Behind a safe's door, a solenoid's plunger blocks the bolt slide. The bracket carries the solenoid and backs up the plunger. Datum: door's mid-width at knob height, seen from the front; x right, y up; depth from the door's back; mm.

- Solenoid: right face at x 9, y 29 to 59, with M3 threads at y 36.5 and 51.5, depth 20.
- Plunger: upright, axis at x −3, depth 20. Its tip is 6 in diameter. A clip and a 20 mm disc on it sweep y 14.8 to 23.
- A tab on the slide, top at y 10, can push the tip to the right with 880 N. The tip may give 1 at most, and the solenoid must not take this force.
- With the plunger raised, the tab passes beneath to x 14, at depths 16 to 29.
- Door: M4 threads at (21, 23), (38, 23), (30, 42).
- A cover lies at depth 37; from x 30 rightward, its battery bay reaches in to depth 21.
- 20,000 a year.

The bracket does two jobs of very different size, so each has its own flange on a common foot. All are 2.5 mm S235, cut and folded in a progressive die and zinc plated.

The solenoid hangs on a wall at x 9, 27 mm high, through two 3.4 mm holes. The 880 N goes to a nose that stands 0.5 mm behind the tip, so the tip meets steel within the 1 mm it may give. The nose lies at y 11 to 13.5, 1 mm above the passing tab and 1.3 mm below the clip.

The nose takes the push edgewise. Near its fold, 12.7 mm across and centred 6.3 mm off the push's line, it sees 880 × 6.3 / (2.5 × 12.7² / 6) + 880 / (2.5 × 12.7) = 110 MPa. Bent flatwise at its 29 mm fold, it would yield.

The foot reaches to x 44, beyond the screws. The push tries to tip the bracket over that edge, and the screw at x 21, 23 mm away, would hold it even alone with 880 × 20 / 23 = 765 N, which M4 carries easily. The foot's holes are 4.5 mm, for play over the door's threads. They can't adjust the 0.5 mm gap, as the solenoid moves along with the nose: the die sets it, by the 8.5 mm from the wall's left face to the nose's end.

The part in FreeCAD (millimetres):

```python
"""Solenoid bracket. Foot, wall and nose; y runs down."""

import math

import FreeCAD as App
import Part
from FreeCAD import Vector

SHEET = 1.5
PLATE, PLATE_BEND = 2.5, 2  # PLATE_BEND: inside radius of the folds
TAB_Y = 10
PLUNGER_X = -3
PLUNGER_AT = 20
TIP_D = 6
DISC_Y = 15.5
SPRING_L = 12
COIL = (20, 24, 30)
COIL_SCREWS = 15
COIL_Y = DISC_Y + SHEET + SPRING_L
COIL_HOLES = [COIL_Y + (COIL[2] + side * COIL_SCREWS) / 2 for side in (-1, 1)]
WALL_X, WALL_Y, WALL_H, FOOT_X = PLUNGER_X + COIL[1] / 2, (24, 60), 27, (15, 44)
NOSE_X, NOSE_Y, NOSE_H = PLUNGER_X + TIP_D / 2 + 0.5, TAB_Y + 1, (8, PLUNGER_AT - 5, PLUNGER_AT + 5)
BRACKET_SCREWS, CLEAR_M3, CLEAR_M4 = [(21, 23), (38, 23), (30, 42)], 3.4, 4.5


def rounded(corners):
    """An outline from (x, y, radius) corners, anticlockwise."""
    points = [Vector(x, y, 0) for x, y, radius in corners]
    stops = []
    for i, point in enumerate(points):
        radius = corners[i][2]
        if not radius:
            stops.append([point])
            continue
        back = (points[i - 1] - point).normalize()
        ahead = (points[(i + 1) % len(points)] - point).normalize()
        inward = (back + ahead).normalize()
        half = back.getAngle(ahead) / 2
        reach = radius / math.tan(half)
        middle = point + inward * (radius / math.sin(half) - radius)
        stops.append([point + back * reach, middle, point + ahead * reach])

    edges = []
    for before, stop in zip(stops[-1:] + stops[:-1], stops):
        edges.append(Part.LineSegment(before[-1], stop[0]).toShape())
        if len(stop) == 3:
            edges.append(Part.Arc(*stop).toShape())
    return Part.Face(Part.Wire(edges))


def nose_corners():
    """The nose's edge in x and depth, from the far end of its fold over the top to the near end."""
    low, under, top = NOSE_H
    return [(FOOT_X[1], low, 3), (WALL_X, top, 3), (NOSE_X, top, 1.5), (NOSE_X, under, 1.5), (FOOT_X[0], low, 1.5)]


fold, (left, right), (low, high) = PLATE_BEND + PLATE, FOOT_X, WALL_Y
XZ = App.Rotation(Vector(1, 0, 0), 90)
YZ = App.Rotation(Vector(1, 1, 1), 120)

foot = rounded([(WALL_X + fold, -high, 0), (right, -high, 3), (right, -NOSE_Y - fold, 0),
                (left, -NOSE_Y - fold, 0), (left, -low, 1.25), (WALL_X + fold, -low, 0)])
foot = foot.extrude(Vector(0, 0, PLATE))
for x, y in BRACKET_SCREWS:
    foot = foot.cut(Part.makeCylinder(CLEAR_M4 / 2, PLATE, Vector(x, -y, 0)))

wall = rounded([(WALL_X, 0, fold), (WALL_X + fold + 1, 0, 0), (WALL_X + fold + 1, PLATE, 0),
                (WALL_X + PLATE, PLATE, PLATE_BEND), (WALL_X + PLATE, WALL_H, 0), (WALL_X, WALL_H, 0)])
wall.Placement = App.Placement(Vector(0, -low, 0), XZ)
wall = wall.extrude(Vector(0, low - high, 0))
top_corners = [edge for edge in wall.Edges
               if edge.BoundBox.ZMin > WALL_H - 0.01 and edge.BoundBox.YLength < 0.01]
wall = wall.makeFillet(3, top_corners)
for y in COIL_HOLES:
    wall = wall.cut(Part.makeCylinder(CLEAR_M3 / 2, PLATE, Vector(WALL_X, -y, PLUNGER_AT), Vector(1, 0, 0)))

nose_fold = rounded([(-NOSE_Y - fold - 1, 0, 0), (-NOSE_Y, 0, fold), (-NOSE_Y, fold + 1, 0),
                     (-NOSE_Y - PLATE, fold + 1, 0), (-NOSE_Y - PLATE, PLATE, PLATE_BEND),
                     (-NOSE_Y - fold - 1, PLATE, 0)])
nose_fold.Placement = App.Placement(Vector(left, 0, 0), YZ)
nose_fold = nose_fold.extrude(Vector(right - left, 0, 0))

nose = rounded([(right, fold, 0), *nose_corners(), (left, fold, 0)])
nose.Placement = App.Placement(Vector(0, -NOSE_Y, 0), XZ)
nose = nose.extrude(Vector(0, -PLATE, 0))

result = foot.multiFuse([wall, nose_fold, nose]).removeSplitter()
Part.show(result)
```
